This is the lower skin of a foam-cored aileron, 715 mm long, and it has to go on after the control horn is glued in. Taking the hinge line as datum, the skin may start 6 mm aft and runs to the trailing edge 78 mm aft, sloping 6.3° to the aileron's middle line. At mid-length the horn, a plate 3 mm thick, comes out through it between 14 and 34 mm aft, then leans forward to an eye 28 mm below the hinge line. The horn feeds in 0.5 N·m, half to each side. The skin faces rain and sun, and 80 are needed a year.

The aileron's sides are flat, so its skin is a flat sheet: 0.6 mm birch plywood, laser-cut, and painted except where it is glued.

Together with the upper skin it closes a box that carries the twist. Each half takes 250 N·mm round an area of about 600 mm², so the shear is 250 / (2 × 600 × 0.6) = 0.35 MPa. The thinnest practical sheet is enough.

The sheet is 715 mm long and 72.4 mm wide, which is the 72 mm of chord measured along the slope.

At mid-length a slot 3.4 mm wide runs 29 mm in from the front edge. It is open at the front because the horn leans forward past that edge, and a closed slot couldn't pass over it from below. The slot leaves 0.2 mm on each side of the horn and just under 1 mm behind it.

The part in build123d (millimetres):

```python
"""Aileron slotted skin."""

from collections import namedtuple
from functools import cache
from math import atan2, cos, degrees, radians
from build123d import *

SKIN_T = 0.6
WING_CHORD = 333
WING_THICK = 40
WING_TE = 1.8
WING_UPPER = ((9, 25, 0), (26, 34, 95), (66, WING_THICK, 300), (162, WING_THICK, 260), (WING_CHORD, WING_TE, 0))
HINGE_GAP = 1
Flap = namedtuple("Flap", "chord wedge te span")
NOSE_SPAR = 14
FLAP_SKIN_START = 6
HORN_T = 3
HORN_FOOT = 20
SPAN = 3000
ROOT_RIB_T = 18
RIB_T = 6
BOLT_Y = 45
ROOT_Y, TIP_Y = BOLT_Y + ROOT_RIB_T / 2, SPAN / 2 - RIB_T
BAY = (TIP_Y - ROOT_Y - RIB_T) / 2
WING_WEDGE = degrees(atan2(WING_THICK - WING_TE, WING_CHORD - WING_UPPER[-2][0])) / 2
AILERON = Flap(78, WING_WEDGE, WING_TE, BAY - 2 * HINGE_GAP)


def flap_skin(flap, slotted):
    """A flat skin with its origin on the inner face, at the front edge; x points forward and z outward, so the lower skin is drawn upside down."""
    with BuildPart() as skin:
        with BuildSketch():
            Rectangle((flap.chord - FLAP_SKIN_START) / cos(radians(flap.wedge)), flap.span, align=(Align.MAX, Align.CENTER))
            if slotted:
                Rectangle(NOSE_SPAR + HORN_FOOT - FLAP_SKIN_START + 1, HORN_T + 0.4, align=(Align.MAX, Align.CENTER), mode=Mode.SUBTRACT)
        extrude(amount=SKIN_T)
    return skin.part


@cache
def make_aileron_slotted_skin():
    return flap_skin(AILERON, True)


result = make_aileron_slotted_skin()
```
